We need 8,000 a year of the arm that carries a drone's rotor out from its folding joint. Take its inner end as datum. The joint's socket, a snap clip centred at 45 mm and the motor housing's clamp all grip a 16 mm round, and the stops in socket and housing are 262 mm apart. An M2.5 bolt crosses the arm level at 17.5 mm, 2.5 mm below the axis. Two 2.8 mm pegs in the housing enter from above and below at 250 mm, to keep the motor upright. Two AWG16 leads and a thin signal pair run through the inside. The rotor pulls up with 14.5 N at 300.5 mm, and the clip is the support nearest to it. Low mass matters, and it flies outdoors.

The grips fix the outside and the stops fix the length, so wall and material are what I choose. I take drawn 7075-T6 tube with a 14.4 mm bore, saw it to 262 mm and anodise it.

The worst bending is at the clip: 14.5 N x 255.5 mm = 3,700 N mm. The section has 138 mm³, which gives 27 MPa, far below what the alloy bears. The 0.8 mm wall is there for stiffness, as the tube's bending lifts the motor by only about 1.2 mm at full thrust. The arm weighs 28 g.

Both cross holes are 2.9 mm and go through both walls, drilled in a jig so that they stay square to each other. The bolt hole lies 2.5 mm below the axis, which leaves more than 8 mm of bore above the bolt for the leads.

The model, in FreeCAD:

```python
"""Folding arm. Its inner end lies on z = 0 and it runs along +z; +y is up when it is fitted."""

import FreeCAD as App
import Part
from FreeCAD import Vector

CLEAR_M25 = 2.9
MOTOR_R, TUBE_D, TUBE_BORE, TUBE_END = 347.5, 16, 14.4, 309
FOLDING_L = 262
PIVOT_R = 42.5
SLEEVE_BOLT_AT = 22
SLEEVE_BOLT_DROP = 2.5  # under the axis, so that the braided leads pass clear above it
TUBE_STOP = TUBE_END - MOTOR_R
POD_PEG_X = -50.5  # between the clamp's bolts
SLEEVE_STOP = TUBE_END - FOLDING_L - PIVOT_R


def tube(d, bore, length, cross_holes=()):
    """Each cross hole: how far along, its heading, and how far off the axis."""
    piece = Part.makeCylinder(d / 2, length)
    if bore:
        piece = piece.cut(Part.makeCylinder(bore / 2, length))
    for along, heading, aside in cross_holes:
        hole = Part.makeCylinder(CLEAR_M25 / 2, 2 * d, Vector(-d, aside, along), Vector(1, 0, 0))
        hole.rotate(Vector(0, 0, 0), Vector(0, 0, 1), heading)
        piece = piece.cut(hole)
    return piece


FOLDING_HOLES = [(SLEEVE_BOLT_AT - SLEEVE_STOP, 0, -SLEEVE_BOLT_DROP), (FOLDING_L + POD_PEG_X - TUBE_STOP, 90, 0)]


def make_folding_arm():
    return tube(TUBE_D, TUBE_BORE, FOLDING_L, FOLDING_HOLES)


result = make_folding_arm()
Part.show(result)
```
